- Sliding block of a wire dancer; it travels 600 mm up and down.
- Datum: centre of the rail carriage's mounting face, with four M4 threads on 26 x 26 mm.
- Sheave axle: 25 mm foot, M8 thread, seats 40 mm in front, on the centre.
- Deck buffer, 50 mm across, 20 mm in front: its top is 46 mm below the centre at the lowest point.
- Upper buffer, 30 mm across, M8 stud 20 mm long, 20 mm in front: its foot is 36 mm above the centre.
- Sensor flag: two M5 screws on a face 30 mm left, 18 and 32 mm in front, level with the centre.
- Steel discs, 60 mm, on an M8 screw at the right, 10 mm in front and 32 mm below.
- Load: 1,200 N up at the sheaves, 70 mm in front, held by the upper buffer.
- Without the discs, all other moving parts weigh 1.14 kg, and the total must stay under 1.8 kg; each disc adds 0.26 kg.
- 200 a year, indoors.

Weight picks the material. A block of 60 x 40 x 82 mm is 0.51 kg in aluminium, for 1.65 kg in all. In steel it would be 1.49 kg and the total 2.6 kg, far over the limit.

So it is 6061-T6, sawn from 60 x 40 mm flat bar, with no milled faces. Its full top and bottom faces meet the buffers. Drilling, tapping and countersinking are done in a jig, then it is anodised black.

The M8 threads are 20 and 22 mm deep, over two diameters, because aluminium threads strip sooner than steel ones. The axle's screw enters from the back through a 9 mm hole with an 18 mm countersink, so its head lies below the face that seats on the rail carriage. Four 4.5 mm holes run right through for long M4 screws from the front.

The model, in CadQuery:

```python
"""Carriage. Carries the lower axle, and meets both buffers with a whole face."""

import cadquery as cq

THICK = 3
PITCH = {3: 0.5, 4: 0.7, 5: 0.8, 6: 1, 8: 1.25, 10: 1.5, 12: 1.75}
CLEAR = {3: 3.4, 4: 4.5, 5: 5.5, 6: 6.6, 8: 9, 10: 11, 12: 13.5}
CASTOR_H = 100
BAR_T = 15
DECK_Z = CASTOR_H + BAR_T + THICK
COLUMN_Y = 370
LOWER_Z = 194
BLOCK_H = 28
BLOCK_HOLES = 26
CARRIAGE_W, CARRIAGE_T, CARRIAGE_TOP, SINK_D = 60, 40, 36, 18  # behind the lower sheaves
BUFFER_H = 30
WEIGHT_AT = (332, 162)
WEIGHT_TAP = 20
CARRIAGE_Y, CARRIAGE_Z = COLUMN_Y - BLOCK_H, (DECK_Z + BUFFER_H, LOWER_Z + CARRIAGE_TOP)
FLAG_TAPS = [(y, LOWER_Z) for y in (310, 324)]


def tapped(d, depth):
    """A blind thread, with three pitches of core hole and the drill's point under it."""
    core, floor = (d - PITCH[d]) / 2, -depth - 3 * PITCH[d]
    return (
        cq.Workplane("XZ")
        .polyline([(0, 0), (d / 2, 0), (d / 2, -depth), (core, -depth), (core, floor), (0, floor - 0.6 * core)])
        .close()
        .revolve(360, (0, 0, 0), (0, 1, 0))
    )


back = cq.Workplane("ZX")

block = (
    cq.Workplane("XY", origin=(0, -CARRIAGE_T, CARRIAGE_Z[0] - LOWER_Z))
    .box(CARRIAGE_W, CARRIAGE_T, CARRIAGE_Z[1] - CARRIAGE_Z[0], centered=(True, False, False))
    .copyWorkplane(back)
    .rarray(BLOCK_HOLES, BLOCK_HOLES, 2, 2)
    .hole(CLEAR[4])
    .copyWorkplane(back)
    .pushPoints([(0, 0)])
    .cskHole(CLEAR[8], SINK_D, 90)
)

# upper buffer
block = block.cut(tapped(8, 22).translate((0, -CARRIAGE_T / 2, CARRIAGE_TOP)))

# weights
block = block.cut(
    tapped(8, WEIGHT_TAP)
    .rotate((0, 0, 0), (0, 1, 0), 90)
    .translate((CARRIAGE_W / 2, WEIGHT_AT[0] - CARRIAGE_Y, WEIGHT_AT[1] - LOWER_Z))
)

# flag screws
for y, z in FLAG_TAPS:
    block = block.cut(
        tapped(5, 12)
        .rotate((0, 0, 0), (0, 1, 0), -90)
        .translate((-CARRIAGE_W / 2, y - CARRIAGE_Y, z - LOWER_Z))
    )

result = block
```
